We need the lower housing of an indoor desktop camera, 60,000 a year. Datum: table and vertical axis, front at -y, sizes in mm.

- Above: a turning body, 79.5 across at z 36.
- Lid: 75.5 across, underside at z 34. Its four posts, 4.8 across, end at z 25 at (±17.5, -15) and (±17.5, 18), with 2 mm screws from below. Feet, 8 x 2.2, stick there.
- Two keys, 11.5 across, at x ±9.6, z 26.4; their carrier rests at z 10.8 on screws at (±6, -30.6).
- Switch board, 42 wide and 1.2 thick, upright, front at y -28.35. It takes 30 N from a thumb.
- Supply board at z 13.8, screws at (±11.7, 30.8); USB-C axis at z 16.8, facing the rear.
- Speaker, 28 across, facing the rear, centre z 19.7, rim at y 24.2, with 2 mm of foam on it. A tongue under the lid, 23.6 wide at y 26.25, closes the baffle above the speaker's opening.
- Wall plate below: boss 22, two tabs 6 x 1.3; bore 26, roof z 3.4.

Everything in the base hangs on this piece. I mould it in white ABS with 1.8 mm walls; ribs and posts rise along the pull. One slide forms the two key holes, another the sound holes and the recessed port.

The screws for the lid come up through wells under the feet, which hide them. A 5 mm recess in each post centres the lid's.

The switch board drops into two slotted ribs. With 30 N at one key, the nearer rib takes 22 N, 12.9 mm above the slot's floor: 288 N mm on about 5.5 mm³ behind the board, or over 50 MPa. Too much for ABS, so a second rib ties each slot to the front post.

A cross rib is the speaker's baffle, open to the top so that the core can leave; the lid's tongue closes it. In the 26 mm bore, two lugs leave 22.4 mm for the boss. Each has a ramp, a 0.25 mm ridge and an end wall for the tab.

CAD program (CadQuery, mm):

```python
"""Base cup."""

import math
import cadquery as cq

WALL = 1.8  # the cup's skin
PLATE = 1.6  # roof of the wall plate's bore, and the seat under each lid screw's head
RIB = 1.1
DRAFT = 0.6  # bosses, ribs and bores
BOSS_D = 4.4  # for the 2 mm thread-forming screws
PILOT_D = 1.6
CLEAR_D = 2.3
WELL_D = 4.4  # room for a screw's head
BODY_D = 79.5
BODY_DRAFT = 0.7
SEAM_Z, SEAM_R = 36, 0.2
SEAM_GAP = 0.5  # five moulded heights add up in it
BASE_Z = 0.8
BASE_EDGE_R = 16.5
FOOT_D, FOOT_H = 8, 2.2
FEET = [(x, y) for x in (-17.5, 17.5) for y in (-15, 18)]  # the rear pair stands back against the push on a key
POST_Z = 25  # where the lid's posts stand on the cup's
MOUNT_D, MOUNT_Z = 26, 3.4
MOUNT_LUG, MOUNT_STOP = (50, 1.8, 1.2), 7  # a lug's degrees, width and thickness; degrees of the wall at its end
MOUNT_RAMP, MOUNT_DETENT = 3.2, 0.25  # length of a lug's lead-in; height of the ridge that a tab snaps behind
KEY_D, KEY_Z = 11.5, 26.4
KEY_GAP = 0.3  # running play of moulded pieces
KEY_XS = (-9.6, 9.6)
KEY_BACK_Y = -32.8
KEY_BAR = (21.6, 10.8, 13)  # length, underside and top
KEY_SCREWS = [(-6, -30.6), (6, -30.6)]
SWITCH_H = 4.3
SWITCH_PLAY = 0.15
KEY_BOARD = (42, 22.6, 1.2)
KEY_BOARD_Y = KEY_BACK_Y + SWITCH_PLAY + SWITCH_H  # its front face
KEY_SLOT = (KEY_BOARD_Y - 0.17, KEY_BOARD_Y + KEY_BOARD[2] + 0.01)  # a finger presses the board against the second, rear face
KEY_SLOT_X, KEY_SLOT_Z, KEY_SLOT_TOP = 19.6, 13.5, 28  # the ribs that it stands in reach above the middle of its switches
SPEAKER_D, SPEAKER_Y, SPEAKER_Z = 28, 24.2, 19.7
SPEAKER_OPEN_D = 24
BAFFLE_Y = 25.65
NOTCH_X, NOTCH_Z, NOTCH_W = -20, 32.5, 4.4  # the power lead crosses the baffle here
GRILLE_D, GRILLE_PITCH, GRILLE_COUNT, GRILLE_Z = 1.5, 3, (11, 4), 27.5
USB_OPENING = (9.5, 3.7)
USB_AXIS = 1.8  # its middle above the board
INLET_Z, INLET_T = 13.8, 1.2  # inlet board
INLET_SCREWS = [(-11.7, 30.8), (11.7, 30.8)]
PORT_Y, PORT_RECESS = 38.2, (14, 7.6)  # takes a USB Type-C plug's grip of 12.35 x 6.5
PORT_Z = INLET_Z + INLET_T + USB_AXIS
DECK_Z = 34


def tan(degrees):
    return math.tan(math.radians(degrees))


def polar(r, degrees):
    return r * math.cos(math.radians(degrees)), r * math.sin(math.radians(degrees))


def peg(d, root, tip, at=(0, 0), draft=DRAFT):
    """A boss or a core pin along z: d across at its tip, and wider by the draft toward its root."""
    start, along, high = cq.Vector(*at, root), cq.Vector(0, 0, tip - root), abs(tip - root)
    if draft:
        solid = cq.Solid.makeCone(d / 2 + high * tan(draft), d / 2, high, start, along)
    else:
        solid = cq.Solid.makeCylinder(d / 2, high, start, along)
    return cq.Workplane(obj=solid)


def pin(d, start, end, at=(0, 0)):
    """A plain cylinder along z."""
    return peg(d, start, end, at, 0)


def pilot(mouth, end, at, d=PILOT_D):
    """The cored hole for a thread-forming screw: d across at its mouth."""
    return peg(d - 2 * abs(end - mouth) * tan(DRAFT), mouth, end, at)


def rib(wide, long, root, tip, at=(0, 0), turn=0, draft=DRAFT):
    """A rib along z: wide x long at its tip, and larger by the draft toward its root."""
    more = 2 * abs(tip - root) * tan(draft)
    return (
        cq.Workplane("XY", origin=(*at, root))
        .transformed(rotate=(0, 0, turn))
        .rect(wide + more, long + more)
        .workplane(offset=tip - root)
        .rect(wide, long)
        .loft(ruled=True)
    )


def sector(inner, outer, middle, angle, start, end):
    """A piece of a ring about z."""
    return (
        cq.Workplane("XZ")
        .polyline([(inner, start), (outer, start), (outer, end), (inner, end)])
        .close()
        .revolve(angle, (0, 0, 0), (0, 1, 0))
        .rotate((0, 0, 0), (0, 0, 1), middle - angle / 2)
    )


def cup_body(inset=0):
    top, r = SEAM_Z - SEAM_GAP / 2 + inset, BODY_D / 2 - inset
    base = BASE_Z + inset
    cone = cq.Solid.makeCone(r - (SEAM_Z - BASE_Z) * tan(BODY_DRAFT), r, top - base, cq.Vector(0, 0, base))
    return cq.Workplane(obj=cone).faces("<Z").edges().fillet(BASE_EDGE_R - inset)


def key_holes(reach=BODY_D / 2 + 1):
    start = -KEY_BACK_Y + 1
    return (
        cq.Workplane("XZ", origin=(0, -start, 0))
        .pushPoints([(x, KEY_Z) for x in KEY_XS])
        .circle(KEY_D / 2 + KEY_GAP)
        .extrude(reach - start)
    )


def rear_openings(reach=BODY_D / 2 + 1):
    """Sound holes and the recessed supply port"""
    depth = reach - BODY_D / 2 + 6
    grille = (
        cq.Workplane("XZ", origin=(0, reach, GRILLE_Z))
        .rarray(GRILLE_PITCH, GRILLE_PITCH, *GRILLE_COUNT)
        .circle(GRILLE_D / 2)
        .extrude(depth)
    )
    port = cq.Workplane("XZ", origin=(0, reach, PORT_Z)).slot2D(*USB_OPENING).extrude(depth)
    recess = (
        cq.Workplane("XZ", origin=(0, PORT_Y, PORT_Z))
        .rect(*PORT_RECESS)
        .extrude(PORT_Y - reach)
        .edges("|Y")
        .fillet(2.5)
    )
    return grille.union(port.union(recess))


MOUNT_TURNS = (90, 270)


def mount_windows(start, end):
    """The mould reaches the twist-lock's lugs through these"""
    return [sector(MOUNT_D / 2 - MOUNT_LUG[1] - 0.2, MOUNT_D / 2, a - 1, MOUNT_LUG[0] + 2, start, end) for a in MOUNT_TURNS]


def mount_lugs():
    """A tab of the wall plate rides up each lug's ramp, snaps behind the ridge, and stops at the end wall"""
    (angle, wide, thick), r = MOUNT_LUG, MOUNT_D / 2
    entry = -polar(r - wide, angle / 2)[1]
    ridge = entry + MOUNT_RAMP
    lug = (
        cq.Workplane("YZ", origin=(0, 0, BASE_Z))
        .polyline([
            (-r, 0),
            (r, 0),
            (r, thick),
            (ridge + 2 * MOUNT_DETENT, thick),
            (ridge, thick + MOUNT_DETENT),
            (entry, thick / 2),
            (-r, thick / 2),
        ])
        .close()
        .extrude(MOUNT_D)
        .intersect(sector(r - wide, r + 0.5, 0, angle, 0, MOUNT_Z))
        .union(sector(r - wide, r + 0.5, (angle + MOUNT_STOP) / 2, MOUNT_STOP, BASE_Z, MOUNT_Z + 0.5))
    )
    return [lug.rotate((0, 0, 0), (0, 0, 1), a) for a in MOUNT_TURNS]


top = DECK_Z - 0.2

# everything in the cup
inside = peg(MOUNT_D + 3, 0, MOUNT_Z + PLATE)
for at in FEET:
    inside = inside.union(peg(WELL_D + 2.6, 0, POST_Z + 0.8, at)).union(peg(FOOT_D + 3, 0, FOOT_H + 1.4, at))
for at in KEY_SCREWS:
    inside = inside.union(peg(BOSS_D, 0, KEY_BAR[1], at))
for at in INLET_SCREWS:
    inside = inside.union(peg(BOSS_D, 0, INLET_Z, at))
for x in (-KEY_SLOT_X, KEY_SLOT_X):
    inside = inside.union(rib(RIB, 15, 0, KEY_SLOT_TOP, (x, KEY_BOARD_Y - 1.6)))
inside = inside.union(rib(BODY_D, RIB, 0, top, (0, BAFFLE_Y + 0.05 + RIB / 2)))  # the speaker's baffle, its two guides and its rest
for side in (-1, 1):
    inside = (
        inside.union(rib(RIB, 4.4, 0, SPEAKER_Z + 4, (side * (SPEAKER_D / 2 + 0.8), SPEAKER_Y - 0.1)))
        .union(rib(3, RIB, 0, SPEAKER_Z + 3.5, (side * (SPEAKER_D / 2 - 0.4), SPEAKER_Y - 1.75)))
        .union(rib(1.6, 2.6, 0, SPEAKER_Z + 3, (side * (SPEAKER_D / 2 + 1.3), SPEAKER_Y - 2.9), side * 25))  # ties the guide to the rear post
        .union(rib(RIB, 5.4, 0, POST_Z, (side * (KEY_SLOT_X - 0.5), KEY_BOARD_Y + 8), side * 12))  # ties the key board's slot to the front post
    )
inside = inside.union(rib(RIB, 4.6, 0, SPEAKER_Z - SPEAKER_D / 2, (0, SPEAKER_Y - 0.2)))
inside = inside.union(rib(PORT_RECESS[0] + 2, 3, 0, PORT_Z + PORT_RECESS[1] / 2 + 1, (0, PORT_Y + 0.55)))  # backs the port's recess

# the sound opening, open to the top
sound_opening = (
    cq.Workplane("XZ", origin=(0, BAFFLE_Y - 1, SPEAKER_Z))
    .circle(SPEAKER_OPEN_D / 2)
    .extrude(-3)
    .polyline([
        (-SPEAKER_OPEN_D / 2, -0.3),
        (SPEAKER_OPEN_D / 2, -0.3),
        (SPEAKER_OPEN_D / 2 + 0.3, 20),
        (-SPEAKER_OPEN_D / 2 - 0.3, 20),
    ])
    .close()
    .extrude(-3)
)
inside = inside.cut(sound_opening)
for floor, draft in ((KEY_SLOT_Z, DRAFT), (KEY_SLOT_TOP - 1.2, 35)):  # the key board's slots and their lead-ins
    inside = inside.cut(
        rib(KEY_BOARD[0] + 2, KEY_SLOT[1] - KEY_SLOT[0], KEY_SLOT_TOP + 1, floor, (0, sum(KEY_SLOT) / 2), draft=draft)
    )
inside = inside.cut(rib(NOTCH_W, 4, DECK_Z, NOTCH_Z, (NOTCH_X, BAFFLE_Y)))
inside = inside.intersect(cup_body(WALL / 2))

cup = (
    cup_body()
    .faces(">Z")
    .edges()
    .fillet(SEAM_R)
    .cut(cup_body(WALL))
    .union(inside)
    .cut(key_holes())
    .cut(rear_openings())
)
for at in FEET:  # a screw under each foot
    cup = (
        cup.cut(peg(FOOT_D + 0.3, -1, FOOT_H, at))
        .cut(peg(WELL_D, 0, POST_Z - PLATE, at))
        .cut(pin(CLEAR_D, 0, POST_Z + 1, at))
        .cut(peg(BOSS_D + 0.6, POST_Z + 1, POST_Z, at, 10))
    )
for at in KEY_SCREWS:
    cup = cup.cut(pilot(KEY_BAR[1], KEY_BAR[1] - 5.4, at))
for at in INLET_SCREWS:
    cup = cup.cut(pilot(INLET_Z, INLET_Z - 7, at))
for opening in [pin(MOUNT_D, 0, MOUNT_Z), *mount_windows(MOUNT_Z, MOUNT_Z + 3)]:
    cup = cup.cut(opening)
for lug in mount_lugs():
    cup = cup.union(lug)

result = cup
```
